A drone's rescue parachute is thrown out by a piston. This part holds both until then. Heights start at its underside; angles are seen from its open end.

- Launcher: 22 mm body, standing inside on a 14 mm threaded stub 13 mm long, with a 4 mm nut outside. Gas stays inside it. Recoil: 700 N toward the bottom.
- Piston: 95.6 mm across, with a skirt that reaches from 8 to 75 mm at rest. It is driven up by 110 mm; air must follow in behind it.
- The packed load weighs 350 g and ends at 188.5 mm.
- A strap of 99.9 mm bore and 0.61 mm thickness holds the part from 66 to 102 mm. Its 2.5 mm stud, 2.5 mm long under the head, enters at 96 mm, at −44 degrees.
- Cap: 100.4 mm bore, with a 102.2 mm groove at 184 mm. It closes by hand and must come off below 250 N.
- A 5.5 mm cord leaves at 90 degrees, above 172 mm.
- Rain must drain. 40 a year.

No gas pressure reaches this part, so a printed PA12 tube will do: 100 mm outside, 189 mm high, with a 1.8 mm wall. The 96.4 mm bore gives the piston 0.4 mm all round.

Recoil shapes the rest. The floor is 7 mm thick, which the 13 mm stub still passes with room for its nut. The launcher bears on it with 700 / 217 mm² = 3.2 MPa. From there the load runs up the wall to a shoulder just above the strap. It stands out by the strap's thickness and presses on its upper edge, so friction alone needn't hold. A 2.8 mm hole takes the stud. Strap and wall are only 0.61 + 1.8 = 2.41 mm thick, so the stud's tip would stand 0.1 mm into the bore, where piston and cloth slide past. It is therefore filed down to 2 mm before it goes in: a printed wall can come out 0.2 mm thin, and 2 − 0.61 = 1.4 mm still reaches into it.

Four 5 mm holes near the floor's edge drain rain, but they are far too small to let air in behind the piston. With the gap round it they open 79 + 120 = 199 mm² behind a piston of 7180 mm². At 10 m/s the air would have to enter at 360 m/s, faster than sound, and the piston can reach √(2 × 700 × 0.11 / 0.35) = 21 m/s. Suction would then take much of the thrust: a full vacuum would pull with 0.1 × 7180 = 720 N, against the launcher's 700 N, and the parachute might not be thrown clear.

So the wall has twelve 16 mm holes, evenly spaced, with their centres at 16 mm, which leaves 1 mm of wall between them and the floor. The skirt uncovers them as it rises. They add 2410 mm², which keeps the suction under 50 N even at 21 m/s. The wall left between them, 12 × 9.7 × 1.8 = 210 mm², carries the recoil at 3.3 MPa.
 Three short barbs at 184 mm catch the cap's groove; between them the thin rim can give, which keeps the release force low. That force should be measured. A 6.5 mm notch lets the cord out.

CAD program (CadQuery, mm):

```python
"""Canister. It guides the piston and holds no pressure."""

import cadquery as cq

LEAD_IN = 0.5
CAN_R, CAN_H, CAN_WALL, CAN_FLOOR = 50, 189, 1.8, 7
CAN_SEAM = (4.5, 0.5)  # height and depth of the groove round its foot
CAP_PLAY = 0.2
BARB, BARB_Z, BARB_ARC, BARB_ANGLES = 0.7, 184, 14, (30, 150, 270)  # the rim gives between the three barbs
GENERATOR_STUB = (14, 13)
DRAIN_D, DRAIN_R = 5, 44
VENTS, VENT_D, VENT_Z = 12, 16, 16  # number, diameter and height; the piston's skirt covers them at rest
NOTCH_Z = 172
BAND_Z = (66, 102)
BAND_T = 0.61
BAND_BORE_R = CAN_R - 0.04  # rolled a little closer than the canister
BAND_PIN = (-44, 96)
STUD_HOLE = 2.8  # for the strap's stud, filed down to 2 mm to stay out of the bore
BRIDLE_D = 5.5


def turned(profile, arc=360):
    """A solid of revolution about z through (radius, height)."""
    return cq.Workplane("XZ").polyline(profile).close().revolve(arc, (0, 0, 0), (0, 1, 0))


def about_z(body, angle):
    """The body turned about z."""
    return body.rotate((0, 0, 0), (0, 0, 1), angle)


bore, rise, (seam, deep) = CAN_R - CAN_WALL, CAP_PLAY + BARB, CAN_SEAM
can = turned([(0, 0), (CAN_R - 2, 0), (CAN_R, 2), (CAN_R, seam - deep), (CAN_R - deep, seam), (CAN_R, seam + deep),
              (CAN_R, BAND_Z[1] + 0.2), (CAN_R + BAND_T, BAND_Z[1] + 0.2), (CAN_R + BAND_T, BAND_Z[1] + 2), (CAN_R, BAND_Z[1] + 4),
              (CAN_R, CAN_H), (bore + LEAD_IN, CAN_H), (bore, CAN_H - 2), (bore, CAN_FLOOR), (0, CAN_FLOOR)])

barb = turned([(CAN_R, BARB_Z - rise), (CAN_R + rise, BARB_Z), (CAN_R + rise, BARB_Z + 1), (CAN_R, CAN_H)], BARB_ARC)
for angle in BARB_ANGLES:
    can = can.union(about_z(barb, angle - BARB_ARC / 2))

can = can.cut(cq.Workplane("XY").circle(GENERATOR_STUB[0] / 2 + 0.2).extrude(CAN_FLOOR))

# they drain the canister, but are too small for the air that must follow the piston
can = can.cut(cq.Workplane("XY").polarArray(DRAIN_R, 0, 360, 4).circle(DRAIN_D / 2).extrude(CAN_FLOOR))

# they let air in behind the piston
vent = cq.Workplane("YZ", origin=(CAN_R - 2 * CAN_WALL, 0, VENT_Z)).circle(VENT_D / 2).extrude(4 * CAN_WALL)
for i in range(VENTS):
    can = can.cut(about_z(vent, i * 360 / VENTS))

notch = cq.Workplane("XY", origin=(0, CAN_R, NOTCH_Z)).box(
    BRIDLE_D + 1, 4 * CAN_WALL, CAN_H - NOTCH_Z, centered=(True, True, False)
)
can = can.cut(notch)

stud_hole = (
    cq.Workplane("YZ", origin=(BAND_BORE_R + BAND_T, 0, BAND_PIN[1]))
    .circle(STUD_HOLE / 2)
    .extrude(-3 * CAN_WALL)
)
can = can.cut(about_z(stud_hole, BAND_PIN[0]))

result = can
```
